Two of these stand end to end on a servo motor's shaft, the second reversed, and carry its magnets. Each takes a row of eight arc magnets, 25 mm long, 36° wide and 11 mm in inner radius, glued on at 45° pitch. The two rows must lie 7.5° apart to cancel cogging, without an assembly fixture. The shaft's seat is 14.035 mm across, and the pair passes 2.8 N m to it at up to 7000 rpm. The magnets' flux must return through the part. With 16,000 a year, it has to be cheap.

The section is constant along the shaft and the part must be magnetic, so I press it from iron powder and sinter it, then ream the bore to 14 mm. The press fit on the shaft carries the torque: at a friction of 0.1, 2.8 N m over the pair needs 1.8 MPa of pressure.

A dog 3 mm wide and 1.2 mm high stands on the inner end, with a matching groove opposite. Both are turned by 3.75°. When the second core is reversed, each dog enters the other's groove and the rows end up 7.5° apart. The dog's flanks slope by 10°, which helps it leave the press tool and find its groove.

The body is 22 mm across. Between magnets a rib 1.5 mm wide and 0.8 mm high fills most of the 1.7 mm gap, and places each magnet for gluing.

The model, in FreeCAD:

```python
"""Rotor core, its bore finished; a stock above 0 would leave that much on the bore's radius for reaming. The second core is turned end for end."""

import math
import FreeCAD as App
import Part
from FreeCAD import Vector

BREAK = 0.3
SHEET_T = 0.5
SHEETS = 100
STACK_L = SHEET_T * SHEETS
CORE_D = 22
CORE_BORE = 14
CORE_L = STACK_L / 2
RIB_W = 1.5
RIB_H = 0.8
POLES = 8
SKEW = 7.5
DOG_W, DOG_H, DOG_DRAFT, DOG_PLAY = 3, 1.2, 10, 0.05  # each core's dog enters the other's groove and sets the skew
Z = Vector(0, 0, 1)


def slope(degrees):
    return math.tan(math.radians(degrees))


def half_section(points):
    """A closed outline of (r, z), ready to revolve about z."""
    corners = [Vector(r, 0, z) for r, z in points]
    return Part.Face(Part.makePolygon(corners + corners[:1]))


def rotor_core_face():
    """A round core with a rib between each two magnets."""
    radius, side = CORE_D / 2, RIB_W / 2
    root = math.sqrt(radius**2 - side**2)
    tip = radius + RIB_H
    inset = BREAK * (1 - math.sqrt(0.5))  # from a rib's sharp corner to the middle of its rounding
    edges = []
    for i in range(POLES):
        turn = App.Rotation(Z, (2 * i + 1) * 180 / POLES)
        following = App.Rotation(Z, (2 * i + 3) * 180 / POLES)
        a, b, c, d, e, f, g, h = [
            turn.multVec(Vector(x, y, 0))
            for x, y in [
                (root, -side),
                (tip - BREAK, -side),
                (tip - inset, -side + inset),
                (tip, -side + BREAK),
                (tip, side - BREAK),
                (tip - inset, side - inset),
                (tip - BREAK, side),
                (root, side),
            ]
        ]
        between = App.Rotation(Z, (2 * i + 2) * 180 / POLES).multVec(Vector(radius, 0, 0))
        edges += [
            Part.LineSegment(a, b).toShape(),
            Part.Arc(b, c, d).toShape(),
            Part.LineSegment(d, e).toShape(),
            Part.Arc(e, f, g).toShape(),
            Part.LineSegment(g, h).toShape(),
            Part.Arc(h, between, following.multVec(Vector(root, -side, 0))).toShape(),
        ]
    return Part.Face(Part.Wire(edges))


def core_dog(width, height, way):
    """A radial bar with sloping flanks on the core's inner end: way 1 stands out of it, way -1 lies opposite and sinks in."""
    tip = width / 2 - height * slope(DOG_DRAFT)
    corners = [
        Vector(0, -width / 2, CORE_L),
        Vector(0, width / 2, CORE_L),
        Vector(0, tip, CORE_L + way * height),
        Vector(0, -tip, CORE_L + way * height),
    ]
    dog = Part.Face(Part.makePolygon(corners + corners[:1])).extrude(Vector(CORE_D, 0, 0))
    dog = dog.rotated(Vector(), Z, way * 90 + SKEW / 2)
    return dog.common(Part.makeCylinder(CORE_D / 2, 2 * CORE_L))


stock = 0

bore, mouth, top = CORE_BORE / 2, CORE_BORE / 2 + BREAK, CORE_L + DOG_H
flats = [(bore - stock, BREAK), (bore - stock, CORE_L - BREAK)] if stock else []
core = rotor_core_face().extrude(Vector(0, 0, CORE_L))
core = core.fuse(core_dog(DOG_W, DOG_H, 1)).removeSplitter()
core = core.cut(core_dog(DOG_W + DOG_PLAY, DOG_H + 0.2, -1))
section = half_section([(0, 0), (mouth, 0), (bore, BREAK), *flats, (bore, CORE_L - BREAK), (mouth, CORE_L), (mouth + DOG_H * slope(DOG_DRAFT), top), (0, top)])
# revolved from the middle of the groove, so that no seam splits the chamfer there
section = section.rotated(Vector(), Z, -90 + SKEW / 2)
core = core.cut(section.revolve(Vector(), Z, 360))

result = core
Part.show(result)
```
